Seen from above, this blade turns counter-clockwise on a toy drone's two-blade rotor; 800,000 are needed a year, and a buyer must not confuse it with the clockwise one. It swings freely on a 2.5 mm post, 4.2 mm from the rotor axis, in a gap 1.55 mm high beside a middle boss of 2.9 mm; from the middle of that gap the arm's top lies 3.4 mm below, and the tip may reach 33 mm from the rotor axis. The pair must lift 16 g at about 15,000 rpm and 28 g at 19,900 rpm, and survive hitting walls and furniture.

Polypropylene bends where a stiffer plastic would snap, and it moulds well in thin sections. The tip reaches 30 mm from the rotor axis. The chord is widest, 9.2 mm, about 19 mm out.

In hover the air passes down at roughly 5 m/s, so the inflow is steeper near the hub. I therefore twist the blade from 20° at its widest to 12° at the tip. The nose is round and the trailing edge 0.25 mm, which still fills. The lowest edge stays 1.5 mm above the arm.

At full speed 0.14 g centred 16 mm out pulls with about 10 N. The eye, 5.2 x 1.4 mm, takes that at about 4 N/mm² in shear at its thinnest wall. The blade's mass lies close to the eye's plane, so lift and pull balance there and it does not tip on its post. A flat 0.35 mm deep at the back keeps the gate's stub off the boss. One raised pip marks the direction.

CAD program (build123d, mm):

```python
"""Blade CCW. The origin is on the post's axis, at the middle of the eye's height; z points up, and the rotor axis is at x = -4.2."""

import math
from functools import cache
from build123d import *

DRAFT = 1
PIN_DRAFT = 0.7
PIP_D = 0.9
PIP_H = 0.2
PIP_PITCH = 1.5
BLADE_PIP_AT = 4.5
PIVOT_AT = 4.2
PIVOT_D = 2.5
EYE_D = 5.2
EYE_T = 1.4
EYE_PLAY = 0.15
PROP_D = 60
GATE_FLAT = 0.35
BLADE = [(1.6, 3.5, 0, 0, 1.3, 0), (3.5, 3.9, 0, 0, 1.3, 0), (6, 5.3, 5, 0.05, 1.2, 0.05), (10.5, 8.3, 19, 0.3, 1, -0.05), (14.5, 9.2, 20, 0.45, 0.9, -0.15), (19, 8.3, 17, 0.4, 0.85, -0.2),
         (23, 6.4, 14, 0.3, 0.8, -0.2), (PROP_D / 2 - PIVOT_AT, 3.6, 12, 0.15, 0.75, -0.15)]
AEROFOIL, TRAILING_EDGE = [(0.05, 0.65), (0.18, 0.95), (0.5, 1), (0.85, 0.85)], 0.25  # share of the chord from the nose, share of the thickness
CUT = Mode.SUBTRACT


def slope(degrees):
    return math.tan(math.radians(degrees))


def polar(radius, degrees, about=(0, 0)):
    return about[0] + radius * math.cos(math.radians(degrees)), about[1] + radius * math.sin(math.radians(degrees))


def rect(u0, u1, v0, v1, radius=0):
    return [(u0, v0, radius), (u1, v0, radius), (u1, v1, radius), (u0, v1, radius)]


def corners(outline):
    """Each corner with the unit directions to its two neighbours, and its radius."""
    points = [Vector(*corner[:2]) for corner in outline]
    for k, point in enumerate(points):
        yield point, (points[k - 1] - point).normalized(), (points[(k + 1) % len(points)] - point).normalized(), (*outline[k], 0)[2]


def inset(outline, by):
    """The outline with every side moved inward."""
    way = math.copysign(1, sum(a[0] * b[1] - b[0] * a[1] for a, b in zip(outline, [*outline[1:], outline[0]])))
    moved = []
    for point, back, on, radius in corners(outline):
        sine = on.cross(back).Z * way
        point += (back + on) * (by / sine)
        moved.append((point.X, point.Y, radius and max(radius - math.copysign(1, sine) * by, 0.1)))
    return moved


def spot(u, v, at, axis):
    return Vector({"z": (u, v, at), "y": (u, at, v), "x": (at, u, v)}[axis])


def sketch(outline, at, axis="z"):
    """The outline as a face across the axis: in x and y across z, in x and z across y, in y and z across x."""
    runs = []
    for point, back, on, radius in corners(outline):
        half = math.radians(back.get_angle(on)) / 2
        run = [point + back * (radius / math.tan(half)), point + (back + on).normalized() * (radius / math.sin(half) - radius), point + on * (radius / math.tan(half))] if radius else [point]
        runs.append([spot(p.X, p.Y, at, axis) for p in run])
    edges = []
    for run, after in zip(runs, [*runs[1:], runs[0]]):
        edges += [Edge.make_three_point_arc(*run)] if len(run) > 1 else []
        edges.append(Edge.make_line(run[-1], after[0]))
    return Face(Wire(edges))


def tiers(*levels, axis="z", mode=Mode.ADD):
    """Straight walls from each (level, outline) to the next."""
    loft([sketch(outline, at, axis) for at, outline in levels], ruled=True, mode=mode)


def pad(outline, start, end, draft=DRAFT, axis="z", mode=Mode.ADD):
    """The outline at start, drawn to end and narrowing by the draft."""
    if draft:
        tiers((start, outline), (end, inset(outline, abs(end - start) * slope(draft))), axis=axis, mode=mode)
    else:
        extrude(sketch(outline, start, axis), end - start, dir=spot(0, 0, 1, axis), mode=mode)


def pocket(outline, start, end, draft=0, axis="z"):
    pad(outline, start, end, draft, axis, CUT)


def boss(places, d, start, end, draft=PIN_DRAFT, axis="z", mode=Mode.ADD):
    """Round posts of diameter d at start, narrowing by the draft toward end."""
    length, way = abs(end - start), spot(0, 0, end - start, axis)
    with Locations(*[Plane(spot(u, v, (start + end) / 2, axis), z_dir=way).location for u, v in places]):
        if draft:
            Cone(d / 2, d / 2 - length * slope(draft), length, mode=mode)
        else:
            Cylinder(d / 2, length, mode=mode)


def pips(first, hand):
    """One pip marks the arms and blades that turn counter-clockwise, two the others"""
    return [(first + k * PIP_PITCH, 0) for k in range(1 if hand > 0 else 2)]


def camber_point(station, share, lift=0):
    """A point of a counter-clockwise blade's mean line, by its share of the chord from the nose."""
    span, chord, pitch, camber, _, rise = station
    y, z = polar(chord * (0.5 - share), pitch)
    return Vector(span, y, rise + z + 4 * camber * share * (1 - share) + lift)


def aerofoil(station):
    """A section with a round nose, thinning to its trailing edge."""
    halves = [*((share, thick * station[4] / 2) for share, thick in AEROFOIL), (1, TRAILING_EDGE / 2)]
    round_it = [*((-math.sqrt(share), share, half) for share, half in halves[::-1]), (0, 0, 0), *((math.sqrt(share), share, -half) for share, half in halves)]
    points = [camber_point(station, share, lift) for _, share, lift in round_it]
    return Face(Wire([Edge.make_spline(points, parameters=[along for along, *_ in round_it]), Edge.make_line(points[-1], points[0])]))


@cache
def blade(hand):
    with BuildPart() as wing:
        loft([aerofoil(station) for station in BLADE])
        Cylinder(EYE_D / 2, EYE_T)
        pocket(rect(-EYE_D, GATE_FLAT - EYE_D / 2, -EYE_D, EYE_D), -EYE_T, EYE_T)  # keeps the gate's stub off the hub's boss
        Hole((PIVOT_D + EYE_PLAY) / 2)
        boss(pips(BLADE_PIP_AT, hand), PIP_D, 0, EYE_T / 2 + PIP_H, 0)
    return wing.part


result = blade(1)
```
